This part holds the oil that an underwater glider pumps out to gain lift at its bow: 2 litres when full, nothing when empty. It goes through that change roughly every six hours for 30 days.

It fits on a round base, 194 mm across, that stands 14 mm off the end cap. The base's first 3 mm from the cap is only 190 mm across. A smooth hose clamp, 9 mm wide, goes round the joint, centred 8 mm from the cap.

Struts and connectors leave a free radius of 105 mm round the axis, and cables cross 109 mm out from the cap's face. Oil and sea are at nearly the same pressure, up to 10 MPa, until the bladder lies empty; then the sea presses it onto the base, over oil holes of 1.5 mm. Light mineral oil inside, sea water outside, -2 to 35 °C. Two a year.

While there is oil inside, pressure is equal on both sides, so the wall needs to bend, not to resist. A plain bag would crease somewhere new each time. I choose a bellows, moulded at its full volume, so that it folds and never has to stretch. NBR stands the mineral oil.

Two folds of 40 mm pitch give the volume: with a mean inner radius of 90 mm, π × 0.9² × 0.8 = 2.0 L. The wall is 2 mm; over the base's holes its shear is 10 × 1.5 / (4 × 2) = 1.9 MPa. The folds are 14 mm deep before rounding, and on the outside their crests and roots are rounded to 5 and 3 mm, so the rubber isn't bent sharply.

The cuff is 198 mm across, inside the 105 mm free radius, and the crown stands 96 mm from the cap, short of the cables. An inward bead, 3 mm wide and 2 mm high, sits in the base's step behind the clamp and keeps the cuff from creeping off.

CAD program (CadQuery, mm):

```python
"""Bow oil bladder."""

import math
import cadquery as cq

BASE_D = 194
BASE_T = 14
BLADDER_WALL, FOLDS, FOLD_PITCH, FOLD_DEPTH = 2, (3, 2), 40, 14  # a litre to each fold
BEAD_H = 2
BEAD_W = 3


def turned(*outline):
    """Revolves an outline of (diameter, z) about z."""
    return (
        cq.Workplane("XZ")
        .polyline([(d / 2, z) for d, z in outline])
        .close()
        .revolve(360, (0, 0, 0), (0, 1, 0))
    )


def bladder_body(folds, inset):
    """Half the section of a bellows, from its cuff to its crown, set in from the outside."""
    lean = math.atan2(FOLD_DEPTH, FOLD_PITCH / 2)
    crest, top = BASE_D / 2 + BLADDER_WALL, BASE_T + folds * FOLD_PITCH
    flanks = [
        (crest - FOLD_DEPTH * (k % 2) - inset / math.cos(lean), BASE_T + k * FOLD_PITCH / 2)
        for k in range(1, 2 * folds)
    ]
    cuff = (crest - inset, BASE_T - inset * math.tan(lean / 2))
    crown = (
        crest - inset / math.cos(lean) + (BLADDER_WALL - inset) * math.tan(lean),
        top + BLADDER_WALL - inset,
    )
    section = cq.Sketch().polygon(
        [(0, 0), (crest - inset, 0), cuff, *flanks, crown, (0, crown[1]), (0, 0)]
    )
    for k, (r, z) in enumerate([*flanks, crown]):
        corner = cq.selectors.NearestToPointSelector((r, z, 0))
        section = section.vertices(corner).fillet(5 - inset if k % 2 else 3 + inset).reset()
    return section


def bladder_room(folds):
    room = (
        cq.Workplane("XZ")
        .placeSketch(bladder_body(folds, BLADDER_WALL))
        .revolve(360, (0, 0, 0), (0, 1, 0))
    )
    bead = turned(
        (BASE_D - 2 * BEAD_H, 0),
        (BASE_D + 1, 0),
        (BASE_D + 1, BEAD_W),
        (BASE_D - 2 * BEAD_H, BEAD_W),
    )
    return room.cut(bead)


folds = FOLDS[1]

room = bladder_room(folds)
bellows = (
    cq.Workplane("XZ")
    .placeSketch(bladder_body(folds, 0))
    .revolve(360, (0, 0, 0), (0, 1, 0))
    .cut(room)
)

result = bellows
```
